Each leg of a field robot steers about a vertical pin that hangs from a steering block. Heights are below the block's underside.

- Block: pilot bore 25 mm, 3.5 deep; four M6 screws on a 47 mm circle, reaching 8 mm down.
- The leg's bearing housing begins at 10 mm and turns round the pin. Its lip seal, for a 38 mm shaft, lies from 10 to 17 mm.
- Two taper roller bearings 32006, bore 30: cones from 17.5 to 34.5 and from 36.5 to 53.5 mm. A KM6 nut (M30 × 1.5) with its tab washer preloads them from below.
- The steering motor's 14 mm shaft with a 5 mm key comes up from below. Its tip is at 43.5 mm and its shoulder at 63 mm.
- Loads: 613 N of weight, 290 N m of bending at the upper bearing, 60 N m peak torque.
- Outdoors, in mud; 40 a year.

Bending governs, and it peaks where the 30 mm journal meets the shoulder. There the pin is hollow, 20 mm inside, and 290 N m gives about 136 MPa. A sharp corner, with only the 0.2 mm or so that a tool's tip leaves, would raise that threefold or more, past 400 MPa. The corner therefore has a 0.8 mm radius, which clears the bearing's own 1 mm corner. The peak is then about 2.2 × 136 = 300 MPa. 42CrMo4, quenched and tempered, yields at 650 MPa and carries that with room for shocks.

The hollow has a use. The motor's keyway reaches 9.3 mm from the axis, so the broach passes through the 14 mm socket and runs out into the 10 mm radius above it.

The flange is 58 mm across and 9 thick, which stays 1 mm off the turning housing and gives the M6 screws their thread. Below it a 38 mm collar serves as both seal track and bearing shoulder. A 3 mm relief ends the thread, and a 5 mm slot takes the washer's tab.

Seats, thread and socket are turned in one chucking, so the motor shaft runs true to the bearings. The seats are then ground with the pin trued on its socket, as grinding would otherwise give them an axis of their own.

The model, in CadQuery:

```python
"""Kingpin. z = 0 is the block's underside and z points up, so depths below the block are negative.
BEAM_Z, ARM_LOW, HOUSING_Z, STEER_MOTOR_Z and HEAD_Z are heights from the ground; HEAD_Z is that of the block's underside."""

import cadquery as cq

LEAD_IN = 0.5
SHAFT_GRIP = 0.01
BEAM_WALL = 3
BEAM_Z = 800
ARM_LOW = 730
MOTOR_SHAFT = 14
MOTOR_KEY = 5
MOTOR_COLLAR = 30
TAPER_BORE = 30
TAPER_W = 17
MOTOR_PLATE_T = 6
MOTOR_SPACER = 20
HOUSING_Z = ARM_LOW + MOTOR_PLATE_T
RING_Z = 30.5
RING_T = 2
FLANGE_D, FLANGE_T, FLANGE_BOLT_R = 58, 9, 23.5
PILOT_D, PILOT_H, KINGPIN_SHOULDER, KINGPIN_HOLLOW = 25, 3, 38, 20
KINGPIN_RELIEF = 3
KINGPIN_CORNER = 0.8  # radius between journal and shoulder, where bending peaks; the bearing's own corner is 1
TAB_W = 5
TAB_FLOOR = 12.4
HEAD_Z = BEAM_Z + BEAM_WALL

CONE_JOURNAL = TAPER_BORE + SHAFT_GRIP
STEER_MOTOR_Z = ARM_LOW - MOTOR_SPACER
SHOULDER_Z = HOUSING_Z + RING_Z + RING_T + TAPER_W - HEAD_Z  # along the kingpin, from the top of its flange
NUT_Z = HOUSING_Z + RING_Z - TAPER_W - HEAD_Z
THREAD_END = STEER_MOTOR_Z + MOTOR_COLLAR + 0.5 - HEAD_Z
SOCKET_TOP = THREAD_END + 22
SOCKET_D, MOTOR_KEY_TOP = MOTOR_SHAFT, MOTOR_SHAFT / 2 + 2.3
KINGPIN_ROOT = TAPER_BORE - 2.3

pin = (
    cq.Workplane("XZ")
    .moveTo(SOCKET_D / 2, THREAD_END + LEAD_IN)
    .lineTo(SOCKET_D / 2 + LEAD_IN, THREAD_END)
    .lineTo(TAPER_BORE / 2 - 1, THREAD_END)
    .lineTo(TAPER_BORE / 2, THREAD_END + 1)
    .lineTo(TAPER_BORE / 2, NUT_Z + 1)
    .lineTo(CONE_JOURNAL / 2, NUT_Z + 2)
    .lineTo(CONE_JOURNAL / 2, SHOULDER_Z - KINGPIN_CORNER)
    .tangentArcPoint((CONE_JOURNAL / 2 + KINGPIN_CORNER, SHOULDER_Z), relative=False)
    .lineTo(KINGPIN_SHOULDER / 2 - LEAD_IN, SHOULDER_Z)
    .lineTo(KINGPIN_SHOULDER / 2, SHOULDER_Z + 1)
    .lineTo(KINGPIN_SHOULDER / 2, -FLANGE_T)
    .lineTo(FLANGE_D / 2 - LEAD_IN, -FLANGE_T)
    .lineTo(FLANGE_D / 2, LEAD_IN - FLANGE_T)
    .lineTo(FLANGE_D / 2, 0)
    .lineTo(PILOT_D / 2 - 0.02, 0)
    .lineTo(PILOT_D / 2 - 0.02, PILOT_H - LEAD_IN)
    .lineTo(PILOT_D / 2 - 0.02 - LEAD_IN, PILOT_H)
    .lineTo(KINGPIN_HOLLOW / 2, PILOT_H)
    .lineTo(KINGPIN_HOLLOW / 2, SOCKET_TOP)
    .lineTo(SOCKET_D / 2, SOCKET_TOP)
    .close()
    .revolve(360, (0, 0, 0), (0, 1, 0))
)

relief = (
    cq.Workplane("XY", origin=(0, 0, NUT_Z))
    .circle(FLANGE_D)
    .circle(KINGPIN_ROOT / 2)
    .extrude(KINGPIN_RELIEF)
)
keyway = cq.Workplane("XY", origin=(0, 0, THREAD_END)).box(
    MOTOR_KEY_TOP, MOTOR_KEY, SOCKET_TOP - THREAD_END, centered=(False, True, False)
)
# for the tab washer
tab_slot = (
    cq.Workplane("YZ", origin=(-TAB_FLOOR, 0, THREAD_END))
    .slot2D(2 * (NUT_Z - THREAD_END) + TAB_W, TAB_W, 90)
    .extrude(-TAB_W)
)
flange_holes = (
    cq.Workplane("XY")
    .polarArray(FLANGE_BOLT_R, 45, 360, 4)
    .circle(6 / 2)
    .extrude(-FLANGE_T)
)

result = pin.cut(relief).cut(keyway).cut(tab_slot).cut(flange_holes)
```
